The grey fascia round a robot's touchscreen also covers the front of its flat shoulder top, as far back as the robot's axis. Heights are from the floor. It lies in a recess 194.4 mm wide and 2.1 deep that runs level at 1,221, then turns down and leans back 30 degrees. On the leaning face a ledge lies behind its edges up to height 1,200; on top a floor lies under it from the axis to 85 mm ahead. Round the bend between them nothing lies behind it. The leaning face passes 211 mm ahead of the axis at height 1,085, and the recess ends near 1,089. On top, the fascia must clear a round neck of 79 mm radius on the axis. The screen's centre is at height 1,145; its glass, 186 × 122 mm, is stuck on the front, and its 165 × 100 mm body passes through. It is pressed by fingers and wiped daily. Quantity: 600 a year.

One piece covers both faces, so no joint runs across the bend. It is 2 mm ABS, 194 mm wide, with a 28 mm radius where the top turns into the leaning face. The ledge carries it at both sides of the screen and below, where fingers press, and the floor carries the top. Round the bend about 70 mm lies free, but there the fold stiffens the sheet, so it needs no ribs.

The two faces stand 60 degrees apart, and a pull square to either would suit the other badly. The mould therefore opens midway, 30 degrees from square to each, and both release cleanly. The screen opening's sides follow the same direction, so no slide is needed.

That opening is 167 × 103.5 mm. It clears the screen's body and leaves a border of about 8 to 10 mm behind the middle of each glass edge for the adhesive tape. Round the neck the cut-out has 0.2 mm of play. The lower corners are rounded to 15 mm.

The model, in CadQuery:

```python
"""Screen panel."""

import math
import cadquery as cq

SEAM = 0.2  # between neighbouring covers
SHOULDER_TOP = 1221
NOSE_Y = 211
NOSE_Z = 1085
SCREEN_LEAN = 30
BROW_R = 28
PANEL_HALF, PANEL_LOW, PANEL_T = 97, 1089.5, 2
GLASS_Z = 1145
PLINTH_R = 79

LEAN = math.radians(SCREEN_LEAN)


def screen_ahead(z):
    return NOSE_Y - (z - NOSE_Z) * math.tan(LEAN)


SCREEN_FACE = cq.Plane(
    origin=(0, -screen_ahead(GLASS_Z), GLASS_Z),
    xDir=(1, 0, 0),
    normal=(0, -math.cos(LEAN), math.sin(LEAN)),
)

# the centre of the brow's bend, from the side
BEND_Y = -screen_ahead(SHOULDER_TOP) + BROW_R * math.tan((math.pi / 2 - LEAN) / 2)
BEND_Z = SHOULDER_TOP - BROW_R


def bend_end(radius):
    """Where the bend runs into the leaning screen face."""
    return (BEND_Y - radius * math.cos(LEAN), BEND_Z + radius * math.sin(LEAN))


def panel_field():
    """The grey panel as seen from ahead."""
    return (
        cq.Workplane("XZ", origin=(0, 0, (PANEL_LOW + 1240) / 2))
        .rect(2 * PANEL_HALF, 1240 - PANEL_LOW)
        .extrude(260)
        .edges("|Y and <Z")
        .fillet(15)
    )


LCD_W, LCD_H = 165, 100  # a 7-inch panel behind the glass

# the grey panel from the side
panel = (
    cq.Workplane("YZ")
    .moveTo(150, SHOULDER_TOP)
    .lineTo(BEND_Y, SHOULDER_TOP)
    .tangentArcPoint(bend_end(BROW_R), relative=False)
    .lineTo(-screen_ahead(1070), 1070)
    .lineTo(-screen_ahead(1070) + PANEL_T / math.cos(LEAN), 1070)
    .lineTo(*bend_end(BROW_R - PANEL_T))
    .tangentArcPoint((BEND_Y, SHOULDER_TOP - PANEL_T), relative=False)
    .lineTo(150, SHOULDER_TOP - PANEL_T)
    .close()
    .extrude(120, both=True)
    .intersect(panel_field())
)

plinth = cq.Workplane("XY", origin=(0, 0, 1200)).circle(PLINTH_R + SEAM).extrude(40)
panel = panel.cut(plinth)

opening = cq.Workplane(SCREEN_FACE).center(0, 0.75).rect(LCD_W + 2, LCD_H + 3.5).val()
opening = opening.fillet2D(2, opening.Vertices())
pull = (SCREEN_FACE.zDir + cq.Vector(0, 0, 1)).normalized()
window = cq.Solid.extrudeLinear(opening.translate(pull), [], pull * -6)
panel = panel.cut(cq.Workplane(obj=window))

result = panel
```
